Two nested springs in a robot's balancer are squeezed when the rod is drawn out. This part sits on the rod's lower end and carries the springs.

From the rod's lower end, z = 0: the rod has an M52 × 2 thread to z = 22, a neck of 49 to z = 26, and is 55 from there up. Both springs stand at z = 20. The outer one is 146 outside and 114 inside, the inner one 106 and 84. Together they press with up to 8.8 kN, of which 6.4 kN comes from the outer one.

The barrel's bore is 153. The rod runs in its own bushes, so your part must not touch the barrel, and air has to get past it. The foot lies 7 mm below when the rod is in. At full stroke a sleeve comes down to z = 54. Make the springs stay central. 2,000 a year.

The piston is a disc that screws onto the rod, turned and threaded from S355 bar.

It is 149 across, which supports the whole 146 mm spring and leaves 2 mm to the barrel all round. That gap keeps it from rubbing and lets the air pass.

The disc is 20 thick. The outer spring presses about 25 mm outside the boss, the inner one 7.5 mm. The bending stress there is (6,400 × 25 + 2,400 × 7.5) / (π × 80 × 20² / 6) = 10.6 MPa, which is low for a part that is loaded at every move.

The boss, 80 across and 6 high, stands inside the inner spring's 84 and centres it. The barrel keeps the outer one within 3.5 mm of the middle. The boss also lengthens the thread to 26, so that all 22 mm of the rod's thread are engaged. The top at z = 26 stays well clear of the sleeve.

A plain thread could unscrew, which would let the springs go. They twist a little at every move, and the rod's shoulder at z = 26 can't lock it: the bore's mouth is 54 wide, which leaves a ring of at most 0.5 mm under the rod's 55 to tighten against. So both threads are degreased and joined with high-strength thread lock over all 22 mm, and it cures for a day before the springs press on it. With a friction of 0.2 under their ends, the springs can turn the piston with at most 0.2 × (6,400 × 65 + 2,400 × 47.5) = 106,000 N mm, or 106 N m. Even at a cautious 5 MPa the lock holds π × 52 × 22 × 5 × 26 = 467,000 N mm, or 467 N m. To take the piston off again, it has to be heated.

CAD program (build123d, mm):

```python
"""Piston. Its z = 140 is the rod's lower end, the brief's z = 0."""

import math
from typing import NamedTuple
from build123d import *

def revolved(points, plane=Plane.XY):
    """A solid from its half section (r, z)."""
    points = [p for p, q in zip(points, points[1:] + points[:1]) if math.dist(p, q) > 1e-6]
    return plane * Solid.revolve(Face(Wire.make_polygon([(r, 0, z) for r, z in points])), 360, Axis.Z)


class Round(NamedTuple):
    """A turned shape: from z = start, steps (diameter, up to z) outside and inside; every outer corner has a lead-in."""

    start: float
    outside: list
    inside: list = ()
    edge: float = 0.5

    def line(self, steps, way):
        points, z0 = [], self.start
        for k, (d, z1) in enumerate(steps):
            drops = [way * (d - steps[j][0]) / 2 if 0 <= j < len(steps) else self.edge for j in (k - 1, k + 1)]
            c0, c1 = (min(max(drop, 0), self.edge) if d else 0 for drop in drops)
            points += [(d / 2 - way * c0, z0), (d / 2, z0 + c0), (d / 2, z1 - c1), (d / 2 - way * c1, z1)]
            z0 = z1
        return points

    @property
    def end(self):
        return self.outside[-1][1]

    def section(self):
        return self.line(self.outside, 1) + self.line(self.inside or [(0, self.end)], -1)[::-1]

    def solid(self, plane=Plane.XY):
        return revolved(self.section(), plane)


ROD_FROM = 140
PISTON = Round(ROD_FROM, [(149, 160), (80, 166)], [(52, 166)], 1)  # its bore is threaded M52 x 2, and joined to the rod with high-strength thread lock


def turned(shape, *cuts):
    with BuildPart() as part:
        with BuildSketch(Plane.XZ):
            add(Face(Wire.make_polygon(list(dict.fromkeys(shape.section())))))
        revolve(axis=Axis.Z)
        for cut in cuts:
            add(cut if isinstance(cut, Solid) else cut.solids(), mode=Mode.SUBTRACT)
    return part.part


result = turned(PISTON)
```
